Pupils should see a robot's main circuit board but not put their hands on it from above. This part lies over the board. Datum: the middle of its four supports, at the height of their tops, in mm.
- Supports: hexagonal posts, 4.7 across flats with M3 threads, at x ±39, y ±44.
- The circuit board below is 90 × 100 and must be covered.
- The tallest sockets end 1.8 below the post tops. They stand along the long sides, at least 28 from the centre line.
- A hand presses on the middle with 30 N.
- It comes off for repairs with a screwdriver.
- 1,000 a year are needed, indoors, without tooling.

It has to be seen through, so the choice is between clear plastics. Polycarbonate is tougher, but it chars under a laser. Smoked acrylic cuts cleanly, and a flat sheet needs no tool.

The outline matches the circuit board, 90 × 100 mm, with 5 mm corners. Four 3.4 mm holes over the posts take M3 pan-head screws. Each hole keeps 4.3 mm of acrylic to the edge.

The hand sets the thickness. Over the 88 mm between posts, 30 N gives 660 N·mm. At 2.5 mm the section modulus is 94 mm³, so the stress is 7 MPa, about a tenth of acrylic's strength. Taken as a strip, the sheet sags 1.2 mm, less than the 1.8 mm above the sockets. The middle sags somewhat more, but no tall socket stands there.

CAD program (CadQuery, mm):

```python
"""Cover."""

import cadquery as cq

M3_CLEAR = 3.4
BOARD = (90, 100)
BOARD_R = 5
POST_PITCH = (78, 88)
ACRYLIC = 2.5

result = (
    cq.Workplane("XY")
    .box(*BOARD, ACRYLIC, centered=(True, True, False))
    .edges("|Z")
    .fillet(BOARD_R)
    .faces(">Z")
    .workplane(origin=(0, 0, 0))
    .rarray(*POST_PITCH, 2, 2)
    .hole(M3_CLEAR)
)
```
